A small distance sensor rides on the arm of a doner robot, in an aluminium case that is open at the top. This part closes it.

- Case: 62 × 33 mm with 3 mm corners. Measure from its middle.
- Pocket: 44.2 × 25.2 mm, centred. The sensor is flush with the case's rim and must not rise.
- Two M3 screws at 26.5 mm to either side, on the long centreline, pass down through the case into a shelf and hold everything.
- Fat mist, heat from a grill, and wiping: no edge should stand out and catch the cloth.
- 150 a year.

A flat plate does the whole job. The sensor is flush with the rim, so the lid holds it down as soon as the two screws are tight.

I laser-cut it from 2 mm 6061, the same metal family as the case, so the two expand alike beside the grill. The outline follows the case, 62 × 33 with 3 mm corners, so only the two screw heads stand out. It covers the rim by 8.9 mm at the ends and 3.9 at the sides. The two holes are 3.4 mm, normal clearance for M3. Nothing is bent or tapped.

CAD program (CadQuery, mm):

```python
"""Laser lid."""

import cadquery as cq

CLEAR = {3: 3.4, 4: 4.5, 5: 5.5, 6: 6.6}  # ISO 273 clearance holes
LASER_CASE = (62, 33, 23)
LASER_LID_T = 2
LASER_SCREWS = [(-26.5, 0), (26.5, 0)]

result = (
    cq.Workplane("XY")
    .rect(LASER_CASE[0], LASER_CASE[1])
    .extrude(-LASER_LID_T)
    .edges("|Z")
    .fillet(3)
    .cut(
        cq.Workplane("XY")
        .pushPoints(LASER_SCREWS)
        .circle(CLEAR[3] / 2)
        .extrude(-LASER_LID_T)
    )
)
```
